For cleaning and belt changes, the side wall of a plate reader's measuring chamber has an opening 264 mm long and 75 mm high, which must otherwise be closed against room light and hold the chamber's 40 °C. Four M3 studs stand 6 mm out of the wall, 140 mm to either side of the opening's centre and 30 mm above and below it; the wall is flat for 12 mm above the opening, 10 mm below it and at least 23 mm beyond its ends. A foam pad 5 mm thick, as large as the opening, is glued to the inner face of the closure, and 1,000 closures are needed a year.

The opening needs a cover that lies flat all round and comes off with four nuts. A plain plate of 2 mm aluminium, laser cut to 296 x 91 mm, does that without a bend.

It laps the wall by 16 mm at each end, which puts the studs in the middle of the lap, 8 mm from the opening and 8 mm from the plate's edge. Above and below it laps by only 8 mm, because the wall is flat for no more than 10 mm below the opening, and a plate on the bend would stand off and let light in.

The studs are 280 mm apart along the plate, so it has to stay flat between them by itself. Stiffness goes with the cube of thickness: at 1 mm it would bend eight times as far under the same push. The 3.4 mm holes give the M3 studs 0.2 mm all round.

CAD program (OpenSCAD, mm):

```openscad
// Hatch. x runs along the wall, y up it and z out of it; the plate's inner face lies on z = 0.
// The opening's centre is at x = 184, y = 73.5.

$fn = 96;

sheet = 2;
m3 = 3.4;
lining_r = 2;
hatch_y = [52, 316];
hatch_z = [36, 111];
hatch_lap = [16, 8];
stud_span = 60;
eps = 0.01;

hatch_studs = [
    for (y = [hatch_y[0] - hatch_lap[0] / 2, hatch_y[1] + hatch_lap[0] / 2], side = [-1, 1])
        [y, (hatch_z[0] + hatch_z[1]) / 2 + side * stud_span / 2]
];

// A rounded rectangle between limits, extruded.
module pad(u, v, radius, depth) {
    linear_extrude(depth)
        translate([u[0], v[0]])
            offset(r = radius)
                offset(delta = -radius)
                    square([u[1] - u[0], v[1] - v[0]]);
}

// Round holes that start at places and run up.
module bore(places, d, depth) {
    for (p = places)
        translate([p[0], p[1], -eps])
            cylinder(d = d, h = depth + 2 * eps);
}

difference() {
    pad(
        [hatch_y[0] - hatch_lap[0], hatch_y[1] + hatch_lap[0]],
        [hatch_z[0] - hatch_lap[1], hatch_z[1] + hatch_lap[1]],
        lining_r, sheet
    );
    bore(hatch_studs, m3, sheet);
}
```
